A camera drone has an eye pod on each side of its nose. This piece closes the right pod's open front and carries a dummy lens, a lamp window and the lamp's board.

Datum: a point in the plane of the pod's mouth; x outward, z up, "ahead" out of the mouth.

- Mouth: egg-shaped, x from -12.2 to +10.9 mm, z from -9.1 to +7.5 mm, wall 1.1 mm.
- Seam: the pod is split near z 0. Its lower half belongs to the frame, to which this piece is glued. Its upper half belongs to the roof, which goes on afterwards and must come off again for service.
- Dummy lens: 10.3 mm across, with a back that tapers by 36 degrees a side. Centre at x 4.2, 3.6 ahead, facing 23 degrees outward.
- Lamp window: 6.7 mm wide, 5.7 to 7.9 mm high, 1.05 mm thick. Centre of its face at x -6.2, 3.1 ahead, facing 25 degrees inward.
- Lamp board: 12 x 6 x 0.8 mm, standing on end 3 mm behind the mouth, with two 1.2 mm holes at x -0.6, z 3.5 and -5.1.
- Nothing may stand more than 8 mm ahead of the mouth.
- No load beyond handling; 60,000 a year.

Two things face two ways, so the front is cut into two facets, one square to the lens and one square to the lamp window. They meet in a ridge about 6 mm ahead of the mouth. The outside continues the pod's outline and tapers towards them.

I mould it in ABS and draw it along the pod. The seats open forward, while the hollow, the spigot and the board's posts open backward, so no slide is needed.

A spigot reaches 2 mm into the pod, which centres the bezel in the frame's half and gives the glue a face there; the roof's half must stay free of glue. So it stops at z -0.5, below the roof, and follows the curve of the frame's own wall with at least 0.2 mm of room. The bezel's outline, merely moved inward and carried all round, is fuller at the shoulders: it would cut up to about 0.2 mm into the roof's wall at the upper ones, and just touch the frame's wall at the lower outer one. The facets are 1.9 mm thick. That is deep enough for a conical lens seat and for a funnel that holds the window 0.8 mm below the surface. The lens takes up nearly the whole height of its facet, so the outside tapers by only 0.2 mm a side over its 6.4 mm, with the hollow about 2.2 mm inside it. That leaves the lens a rim of about 0.3 mm at the surface, at its narrowest, and the window one of over 1 mm. With a taper of 3.1 mm the lens seat would break through the outside along the top, over nearly a quarter of its rim, and the lens would stand out by up to 0.9 mm; the window's funnel would keep less than 0.1 mm of rim at its upper inner corner. The price is a small step: the outside stands up to 0.2 mm proud of the pod's flatter shoulders, and the lens's rim needs that room. Two posts run back from the front wall and end in 1.1 mm pegs for the lamp board's holes.

The part in CadQuery (millimetres):

```python
"""Right bezel."""

import math
import cadquery as cq

WALL = 1.1
DRAFT = 1.0
SEAM_Z, SEAM_FALL = 56.5, 0.08
POD_X = 22
POD_SPLAY = 14
POD_FULL = 0.56
POD_DROOP = (0.03, 0.26)
# y, inner x, outer x, ridge x, top, keel x, bottom, how full the outer shoulder is
POD = (-72.5, 10.2, 32.6, 22, 69.8, 22, 53.2, 0.56)
BEZEL_L, BEZEL_TAPER, BEZEL_FACE, SPIGOT_L = 6.4, 0.3, 1.9, 2  # more taper would leave the lens's seat no rim
SPIGOT_TOP = -0.5  # below the roof, which must come off
EYE_FACET, WINDOW_FACET = ((4.2, -3.6), 23), ((-6.4, -3.9), -25)
EYE_D, EYE_WINDOW = 10.4, [(-3.5, -2.9, 2.2), (3.3, -4, 1.4), (3.3, 4, 1.4), (-3.5, 2.9, 2.2)]
LAMP_T = 0.8
EYE_LAMP = (-0.6, 3)
LAMP_PEGS = 4.3
LAMP_PEG_HOLE = 1.2


def tan(angle):
    return math.tan(math.radians(angle))


def polar(radius, angle, centre=(0, 0)):
    return centre[0] + radius * math.cos(math.radians(angle)), centre[1] + radius * math.sin(math.radians(angle))


def seam_z(y):
    return SEAM_Z - SEAM_FALL * y


def pod_section(side, w, past):
    """Half of the eye pod's mouth, above or below the seam, as the poles of two curves that meet at the ridge."""
    y, inner, outer, ridge, top, keel, bottom, shoulder = POD

    def spot(x, z):
        return (x - POD_X) / math.cos(math.radians(POD_SPLAY)), z - seam_z(y)

    crest, high, droop, shoulder = (ridge, top - w, POD_DROOP, shoulder) if side > 0 else (keel, bottom + w, (0, 0), POD_FULL)
    curves = []
    for x, fall, full in zip((inner + w, outer - w), droop, (POD_FULL, shoulder)):
        z = seam_z(y + (x - POD_X) * tan(POD_SPLAY)) - side * past
        run, rise = crest - x, high - z
        curves.append([spot(x, z), spot(x + run * 0.012, z + rise * full), spot(crest - run * full, high - rise * fall), spot(crest, high)])
    return curves


def pod_outline(w, ahead):
    """The pod's mouth in its own axes, moved ahead."""
    (a, b), (c, d) = pod_section(1, w, 0), pod_section(-1, w, 0)
    return (
        cq.Workplane("XZ", origin=(0, -ahead, 0))
        .bezier(a).bezier(b[::-1]).bezier(d).bezier(c[::-1])
        .wire().val()
    )


def facet(which, deep=0):
    spot, turn = which
    return cq.Plane(
        origin=(*polar(-deep, turn - 90, spot), 0),
        xDir=(*polar(1, turn), 0),
        normal=(*polar(1, turn - 90), 0),
    )


def bezel_cone(w0, w1, start, deep):
    """A cone from the pod's mouth, cut off by the two facets."""
    cone = cq.Workplane(obj=cq.Solid.makeLoft([pod_outline(w0, start), pod_outline(w1, BEZEL_L)], True))
    for f in (EYE_FACET, WINDOW_FACET):
        cone = cone.cut(cq.Workplane(facet(f, deep)).rect(60, 60).extrude(20))
    return cone


def eye_seat():
    r = EYE_D / 2
    base = facet(EYE_FACET, 2.2)
    return cq.Workplane(obj=cq.Solid.makeCone(r - 1.6, r + 0.15, 2.4, base.origin, base.zDir))


def window_outline(z):
    """The inner window's rounded outline at a height, wider toward the outside."""
    by = -(z + 0.8) * 0.62
    arcs = []
    for k, (x, y, radius) in enumerate(EYE_WINDOW):
        x0, y0, _ = EYE_WINDOW[k - 1]
        x1, y1, _ = EYE_WINDOW[(k + 1) % len(EYE_WINDOW)]
        before = math.degrees(math.atan2(y - y0, x - x0)) - 90
        after = math.degrees(math.atan2(y1 - y, x1 - x)) - 90
        half = (after - before) % 360 / 2
        centre = polar(-radius / math.cos(math.radians(half)), before + half, (x, y))
        arcs.append([polar(radius - by, before + turn, centre) for turn in (0, half, 2 * half)])
    outline = cq.Workplane(facet(WINDOW_FACET, -z)).moveTo(*arcs[-1][-1])
    for start, middle, end in arcs:
        outline = outline.lineTo(*start).threePointArc(middle, end)
    return outline.wire().val()


def window_seat(z0, z1):
    """The funnel round the inner window, between two depths."""
    return cq.Workplane(obj=cq.Solid.makeLoft([window_outline(z0), window_outline(z1)], True))


def bezel_room():
    return bezel_cone(2.3, BEZEL_TAPER + 2.2, -SPIGOT_L - 0.5, BEZEL_FACE)


def frame_outline(w, ahead):
    """The frame's half of the pod's mouth, moved ahead. Like the pod's own wall it starts past the seam, which makes its shoulders flatter."""
    a, b = pod_section(-1, w, 0.8 + w / 4)
    return cq.Workplane("XZ", origin=(0, -ahead, 0)).bezier(a).bezier(b[::-1]).close().val()


def spigot():
    """It fits into the frame's half of the pod and stops below the roof."""
    whole = cq.Solid.makeLoft([frame_outline(WALL + 0.3, -SPIGOT_L), frame_outline(WALL + 0.2, 0.5)], True)
    roof = cq.Workplane("XY", origin=(0, 0, SPIGOT_TOP)).rect(60, 60).extrude(20 - SPIGOT_TOP)
    return cq.Workplane(obj=whole).cut(roof)


bezel = (
    bezel_cone(0.1, BEZEL_TAPER, 0, 0)
    .union(spigot())
    .cut(bezel_room())
    .cut(eye_seat())
    .cut(window_seat(-2.1, 0.2))
)

# Two posts that end in pegs for a lamp board.
post_l = EYE_LAMP[1] + 4.3
for side in (1, -1):
    foot = (EYE_LAMP[0], EYE_LAMP[1], -0.8 + side * LAMP_PEGS)
    post = cq.Solid.makeCone(1, 1 + post_l * tan(DRAFT), post_l, cq.Vector(*foot), cq.Vector(0, -1, 0))
    peg = cq.Workplane("XZ", origin=foot).circle((LAMP_PEG_HOLE - 0.1) / 2).extrude(-LAMP_T)
    bezel = bezel.union(cq.Workplane(obj=post)).union(peg)

result = bezel
```
